Between the vacuum booster's drive cover and its motor we need a housing that carries the motor and surrounds the coupling. Datum: the drive cover's end face, on the shaft axis, z toward the motor.

Pump side: a 123.9 mm spigot, 25 high, and six M12 threads on a 200 circle. A shaft seal carrier with a 122 mm flange stands on the spigot up to z = 42 with its screws. It must come out toward the motor while the housing stays in place. The pump shaft ends at z = 114.

Motor side: IEC 160 B5, flange 350, spigot 250 x 5, four M16 screws on a 300 circle, shaft 110 long. The motor weighs 105 kg and hangs free, its centre about 250 from its flange; rated torque is 36 N·m.

The coupling is 95 across and needs 26 between the shaft ends. Air should reach it. Build rate: 200 a year.

Length follows from the shafts: 114 + 26 + 110 = 250. Both shafts must line up, so the two registers, 124 on the pump side and 250.08 for the motor, are turned on one casting.

Cast iron, sand cast upright round a core, gives the tapered body and both flanges in one piece. The wall is 10 at the pump end and thickens with the draft. The motor's moment at that end is 1,030 N x 0.5 m = 515 N·m. On a plain tube of 274 / 254 that is 1 MPa, and under 2 where four vent slots cut it, so strength is ample; eight shallow ribs add stiffness.

The 124 register runs right through its hub, so the 122 seal carrier can be drawn out toward the motor. The floor round it is 16 thick, spot-faced to 14 under the heads of the six M12 screws, and three M8 threads jack the lantern off.

Eight vent slots, 42 x 12, lie between the ribs, alternately near either end. The 24 mm motor flange has bosses behind its M16 threads.

The model, in CadQuery:

```python
"""Lantern."""

import cadquery as cq
import math

DRAFT = 1
SLOPE = math.tan(math.radians(DRAFT))
BREAK = 0.5  # x 45 degrees, on the cut edges that a hand meets
TAPS = {6: (16, 20), 8: (15, 19), 10: (20, 24), 12: (24, 29), 16: (32, 38), 20: (35, 42)}  # depths of thread and drill
NOSE_D = 124
LANTERN_L, LANTERN_R, LANTERN_RIB_R, LANTERN_RIB_W, LANTERN_FLANGE_T = 250, 137, 145, 48, 24
LANTERN_BORE, LANTERN_MOUTH, LANTERN_FLOOR, LANTERN_CIRCLE, LANTERN_HUB_D, LANTERN_HUB_H = 254, 232, 14, 200, 156, 36
LANTERN_REGISTER = [(NOSE_D + 2, 0), (NOSE_D, 1), (NOSE_D, LANTERN_HUB_H + 4)]  # the seal carrier comes out through it
SLOT_L, SLOT_W, SLOT_AT = 42, 12, (24, 212)
MOTOR_FLANGE_D = 350
MOTOR_SPIGOT_D = 250
MOTOR_RECESS_H = 6
MOTOR_CIRCLE = 300
MOTOR_RECESS_D = MOTOR_SPIGOT_D + 0.08
MOTOR_REGISTER = [(MOTOR_RECESS_D + 2, 0), (MOTOR_RECESS_D, -1), (MOTOR_RECESS_D, -MOTOR_RECESS_H)]


def circle_of(d, count, start=0):
    angles = [math.radians(start + k * 360 / count) for k in range(count)]
    return [(d / 2 * math.cos(a), d / 2 * math.sin(a)) for a in angles]


LANTERN_SCREWS, LANTERN_JACKS = circle_of(LANTERN_CIRCLE, 6), circle_of(LANTERN_CIRCLE, 3, 90)
MOTOR_SCREWS = circle_of(MOTOR_CIRCLE, 4, 45)


def turned(profile):
    """A solid of revolution about z, from (diameter, z) corners."""
    points = [(d / 2, z) for d, z in profile]
    return cq.Workplane("XZ").polyline(points).close().revolve(360, (0, 0, 0), (0, 1, 0))


def cone(bottom_r, top_r, height):
    """A cone frustum about z, from z = 0 up."""
    return cq.Workplane(obj=cq.Solid.makeCone(bottom_r, top_r, height))


def tapped(d, pitch):
    """A tapped hole over its core drill, from z = 0 down."""
    thread, depth = TAPS[d]
    core = round(d - pitch, 1)
    return turned([(0, 0), (0, -depth - 0.3 * core), (core, -depth), (core, -thread), (d, -thread), (d, 0)])


def lantern_body():
    neck = LANTERN_L - LANTERN_FLANGE_T
    rib = (
        cq.Workplane(cq.Plane((0, 0, neck), (1, 0, 0), (0, 0, -1)))
        .rect(MOTOR_FLANGE_D, LANTERN_RIB_W + 2 * neck * SLOPE)
        .extrude(neck, taper=DRAFT)
    )
    body = rib
    for k in range(1, 4):
        body = body.union(rib.rotate((0, 0, 0), (0, 0, 1), 45 * k))
    body = (
        body.intersect(cone(LANTERN_RIB_R, LANTERN_RIB_R + neck * SLOPE, neck).rotate((0, 0, 0), (0, 0, 1), 22.5))
        .union(cone(LANTERN_R, LANTERN_R + neck * SLOPE, neck))
        .edges()
        .filter(lambda e: 1 < e.Center().z < neck - 1)
        .fillet(3)
    )
    flange = cone(MOTOR_FLANGE_D / 2 - LANTERN_FLANGE_T * SLOPE, MOTOR_FLANGE_D / 2, LANTERN_FLANGE_T)
    body = (
        body.union(flange.translate((0, 0, neck)))
        .edges()
        .filter(lambda e: abs(e.Center().z - neck) < 0.1)
        .fillet(2.5)
    )
    for x, y in MOTOR_SCREWS:
        body = body.union(cone(15, 19, 24).translate((x, y, neck - 24)))
    return body


def lantern_room():
    """The cored room round the coupling."""
    top, floor = LANTERN_L - LANTERN_FLANGE_T, LANTERN_FLOOR + 2
    return (
        turned([(0, LANTERN_HUB_H), (LANTERN_HUB_D, LANTERN_HUB_H), (LANTERN_HUB_D, floor), (LANTERN_BORE, floor),
                (LANTERN_BORE, top - 4), (LANTERN_MOUTH, top + 7), (LANTERN_MOUTH, LANTERN_L), (0, LANTERN_L)])
        .edges("%CIRCLE")
        .filter(lambda e: e.Center().z < LANTERN_HUB_H + 1)
        .fillet(6)
    )


lantern = lantern_body().faces("<Z or >Z").edges().chamfer(BREAK)
lantern = lantern.cut(lantern_room())
lantern = lantern.cut(turned([(0, 0), *LANTERN_REGISTER, (0, LANTERN_HUB_H + 4)]))

lantern = lantern.cut(cq.Workplane("XY").pushPoints(LANTERN_SCREWS).circle(6.75).extrude(LANTERN_FLOOR))
lantern = lantern.cut(
    cq.Workplane("XY", origin=(0, 0, LANTERN_FLOOR)).pushPoints(LANTERN_SCREWS).circle(10).extrude(5)
)
lantern = lantern.cut(cq.Workplane("XY").pushPoints(LANTERN_JACKS).circle(4).extrude(LANTERN_HUB_H))

lantern = lantern.cut(turned([(0, 0), *MOTOR_REGISTER, (0, -MOTOR_RECESS_H)]).translate((0, 0, LANTERN_L)))
for x, y in MOTOR_SCREWS:
    lantern = lantern.cut(tapped(16, 2).translate((x, y, LANTERN_L)))

for k in range(8):  # vents between the ribs, at either end in turn
    slot = (
        cq.Workplane("YZ", origin=(LANTERN_R - 18, 0, SLOT_AT[k % 2]))
        .slot2D(SLOT_L, SLOT_W)
        .extrude(36)
        .rotate((0, 0, 0), (0, 0, 1), 22.5 + 45 * k)
    )
    lantern = lantern.cut(slot)
mouths = [e for f in lantern.faces("%CONE").vals() for mouth in f.innerWires() for e in mouth.Edges()]
lantern = lantern.newObject(mouths).chamfer(BREAK)

result = lantern
```
